A robot arm needs a stepped disc that turns with its servomotor's shaft, close in front of the motor. Heights are in mm from the disc's face toward the motor.

- Shaft: plain, 16 h6, up to 4,000 rpm. The disc must be fixed at any angle, come off again, and leave the shaft unmarked.
- Rims that the arm prescribes: 69 diameter from 0 to 9, then 61 diameter to 15.5.
- A through hole of 15 mm, 21.4 from the axis, also prescribed.
- At 18.5 it meets the end of a 21.5 mm sleeve on the same shaft.
- It must run in balance in spite of the hole.
- It drives nothing; only its own inertia loads the grip.
- Oil mist around it. 5,000 a year.

Any angle and no marks mean a clamp, so the disc is slit on one side and closed by an M6 × 16 screw. C45, turned from a slug and blackened, gives the thread and the rims enough strength in oil mist.

The hole is the awkward part: it takes out 2,700 mm³ on one side. Instead of drilling a second hole to match, I let the clamp do the balancing. The screw lies 22.5 mm from the axis with a 12.5 mm counterbore that runs out through the rim. Counterbore and 1 mm slit together, less the screw's head, remove nearly the same moment as the hole. So the slit lies 152.5° from the hole, with the counterbore on the side that brings the sum opposite it.

The screw's middle is at height 8, near the middle of the two rims. A hub of 22.5 × 3 mm reaches to the sleeve. The slit is cut last, so bore and rims are turned round.

CAD program (build123d, mm):

```python
"""Collar. Its z points away from the motor, and the slit lies on +x."""

import math
from build123d import *

SQUARE = 76
HALF = SQUARE / 2
CHAMFER = 0.4
COLLAR_STEPS = ((69, 9), (61, 6.5), (22.5, 3))  # diameter and length, starting at the face toward the motor
COLLAR_L = sum(length for _, length in COLLAR_STEPS)
SLIT_ANGLE, SLIT_W = 39, 1
BALANCE_ANGLE, BALANCE_R, BALANCE_HOLE = 191.5, 21.4, 15
CLAMP_R, CLAMP_Z, CLAMP_SEAT, CLAMP_HEAD, CLAMP_HOLE, CLAMP_THREAD, CLAMP_DRILLED = 22.5, 8, 5.5, 12.5, 6.6, 12.5, 16.5
SHAFT_D = 16
UP = (Align.CENTER, Align.CENTER, Align.MIN)


def tan(angle):
    return math.tan(math.radians(angle))


def polar(radius, angle):
    return radius * math.cos(math.radians(angle)), radius * math.sin(math.radians(angle))


def half_section(*points):
    """A sketch of (radius, z) points, to revolve about z."""
    with BuildSketch(Plane.XZ) as sketch:
        Polygon(*points, align=None)
    return sketch.sketch


def drilled(d, depth, thread=0.0, thread_depth=0.0):
    """Half section of a blind hole down from z = 0, with its drill point and its thread."""
    mouth = [(thread / 2, 0), (thread / 2, -thread_depth), (d / 2, -thread_depth)] if thread else [(d / 2, 0)]
    return half_section((0, 0), *mouth, (d / 2, -depth), (0, -depth - d / 2 / tan(70)))


def turned(section):
    with BuildPart() as part:
        revolve(section, axis=Axis.Z)
    return part.part


def collar_profile():
    """(radius, z), starting at the face toward the motor, with broken edges."""
    points, z = [(COLLAR_STEPS[0][0] / 2 - CHAMFER, 0), (COLLAR_STEPS[0][0] / 2, CHAMFER)], 0
    for k, (d, length) in enumerate(COLLAR_STEPS):
        points += [(d / 2, z)] * (k > 0) + [(d / 2, z + length - CHAMFER), (d / 2 - CHAMFER, z + length)]
        z += length
    return points


bore = SHAFT_D / 2
with BuildPart() as collar:
    revolve(half_section((bore, 0.2), (bore + 0.2, 0), *collar_profile(), (bore + 0.2, COLLAR_L), (bore, COLLAR_L - 0.2)), axis=Axis.Z)
    with Locations(polar(BALANCE_R, SLIT_ANGLE - BALANCE_ANGLE)):
        Cylinder(BALANCE_HOLE / 2, COLLAR_L, align=UP, mode=Mode.SUBTRACT)
    with Locations(Location((CLAMP_R, 0, CLAMP_Z), (-90, 0, 0))):
        add(turned(drilled(5, CLAMP_DRILLED, 6, CLAMP_THREAD)), mode=Mode.SUBTRACT)
        Cylinder(CLAMP_HOLE / 2, CLAMP_SEAT, align=UP, mode=Mode.SUBTRACT)
    with Locations(Location((CLAMP_R, CLAMP_SEAT, CLAMP_Z), (-90, 0, 0))):
        Cylinder(CLAMP_HEAD / 2, HALF, align=UP, mode=Mode.SUBTRACT)
    Box(HALF, SLIT_W, COLLAR_L, align=(Align.MIN, Align.CENTER, Align.MIN), mode=Mode.SUBTRACT)

result = collar.part
```
